Design the right side wall of the base under a benchtop wafer dryer. Heights are from the bench, y from the cabinet's front. The wall's outer face lies 208 mm from the cabinet's middle.

- It joins a 6 mm floor at height 10–16, a 12 mm deck at 58–70, and 12 mm cross walls at y 82, 270, 480 and 623. Their edges lie 198 mm off the middle. All are polypropylene.
- The front plate's back, at y 12, has a groove 2 mm deep, 196–202.1 mm off the middle.
- A lift-off shroud with 6 mm walls, flush outside, comes down to height 70 and needs guiding. Its rear cleats end at height 83.
- The shroud's front leans back 10°; its rear face passes y 12.2 at height 64.
- Leaks must stay on the deck.
- The machine, 68 kg estimated, is lifted by hand at both sides: 68 × 9.81 / 2 = 334 N here.
- Make 200 a year.

This wall has to locate the base's panels, guide the shroud and give a hand hold. I rout it from 12 mm polypropylene, which welds to its neighbours.

Grooves 2 mm deep inside take deck, floor and cross walls, so the base lines itself up for welding. A tongue 6 mm thick enters the front plate.

Above the deck the outer 6.5 mm is cut away. The shroud's 6 mm wall stands on that ledge with 0.5 mm of play, flush outside. The 5.5 mm that remains is a lip 12 mm high, which keeps a leak on the deck. It ends 1 mm under the shroud's cleats, and a 2 mm chamfer on its outer edge leads the shroud on.

The hand slot is 133 × 26 mm, between two cross walls. Its top edge lies only 2 mm below the deck, so the 334 N has a short way into the deck. Both rims are bevelled by 1.5 mm for the fingers.

The part in OpenSCAD (millimetres):

```openscad
// Right base side. The hand slot lies right under the deck, for lifting. The lip guides the shroud down and makes the deck a drip tray.
// It is drawn lying flat: x runs from the cabinet's front to the rear, y is the height from the bench, and z = 0 is the outer face, with the inner face at z = -12.

$fn = 96;
EPS = 0.01;

DEPTH = 635;
TILT = 10;
FLOOR_GAP = 10;
DECK_Z = 70;
SLOPE_Z = 64;
PLATE = 12;
SKIN = 6;
DADO = 2;
DADO_PLAY = 0.1;
BASE_TONGUE = PLATE / 2;
LIP_Z = DECK_Z + 12;
LIP_LEAD_IN = 2;
SHROUD_PLAY = 0.5;
HAND_SLOT = [133, 26, 6];  // length, width, corner radius
HAND_SLOT_AT = [354.5, 43];
HAND_SLOT_EDGE = 1.5;
RIB_Y = [82, 270, 480, DEPTH - PLATE];

// The distance from the cabinet's front at the height z, at that depth behind the sloping front.
function behind_front(z, depth = PLATE) = depth / cos(TILT) + (z - SLOPE_Z) * tan(TILT);

// The height at which that depth behind the sloping front lies y from the cabinet's front.
function slope_height(y, depth = PLATE) = SLOPE_Z + (y - depth / cos(TILT)) / tan(TILT);

nose = PLATE - DADO;
IN_BACK = [-PLATE - EPS, DADO - PLATE];
DECK_SPAN = [DECK_Z - PLATE, DECK_Z + DADO_PLAY];
FLOOR_SPAN = [FLOOR_GAP - EPS, FLOOR_GAP + SKIN];
SIDE_DADOES = [
    for (span = [DECK_SPAN, FLOOR_SPAN]) [[nose - EPS, DEPTH + EPS], span, IN_BACK],
    for (y = RIB_Y) [[y, y + PLATE + DADO_PLAY], [FLOOR_GAP, DECK_Z - PLATE + EPS], IN_BACK]
];
LIP_REBATE = [[PLATE, DEPTH + EPS], [DECK_Z, LIP_Z + EPS], [-SKIN - SHROUD_PLAY, EPS]];
TONGUE_REBATE = [[nose - EPS, PLATE], [FLOOR_GAP - EPS, DECK_Z], [BASE_TONGUE - PLATE, EPS]];

// Straight grooves and rebates, each by its spans in x, y and z.
module dadoes(rooms) {
    for (spans = rooms)
        translate([for (span = spans) span[0]])
            cube([for (span = spans) span[1] - span[0]]);
}

// A length of the hand slot from z up, its corner radius going from r1 to r2.
module slot_section(z, h, r1, r2) {
    dx = HAND_SLOT[0] / 2 - HAND_SLOT[2];
    dy = HAND_SLOT[1] / 2 - HAND_SLOT[2];
    hull()
        for (x = [-dx, dx], y = [-dy, dy])
            translate([HAND_SLOT_AT[0] + x, HAND_SLOT_AT[1] + y, z])
                cylinder(h = h, r1 = r1, r2 = r2);
}

module hand_slot() {
    r = HAND_SLOT[2];
    mouth = r + HAND_SLOT_EDGE + EPS;
    slot_section(-PLATE, PLATE, r, r);
    slot_section(-PLATE - EPS, HAND_SLOT_EDGE + EPS, mouth, r);
    slot_section(-HAND_SLOT_EDGE, HAND_SLOT_EDGE + EPS, r, mouth);
}

// The chamfer along the top of the lip, on the shroud's side.
module lip_lead_in() {
    face = -SKIN - SHROUD_PLAY;
    translate([PLATE, 0, 0])
        rotate([90, 0, 90])
            linear_extrude(DEPTH - PLATE + EPS)
                polygon([
                    [LIP_Z - LIP_LEAD_IN - EPS, face + EPS],
                    [LIP_Z + EPS, face - LIP_LEAD_IN - EPS],
                    [LIP_Z + EPS, face + EPS]
                ]);
}

difference() {
    translate([0, 0, -PLATE])
        linear_extrude(PLATE)
            polygon([
                [nose, FLOOR_GAP],
                [DEPTH, FLOOR_GAP],
                [DEPTH, LIP_Z],
                [behind_front(LIP_Z), LIP_Z],
                [nose, slope_height(nose)]
            ]);
    hand_slot();
    dadoes(concat(SIDE_DADOES, [LIP_REBATE, TONGUE_REBATE]));
    lip_lead_in();
}
```
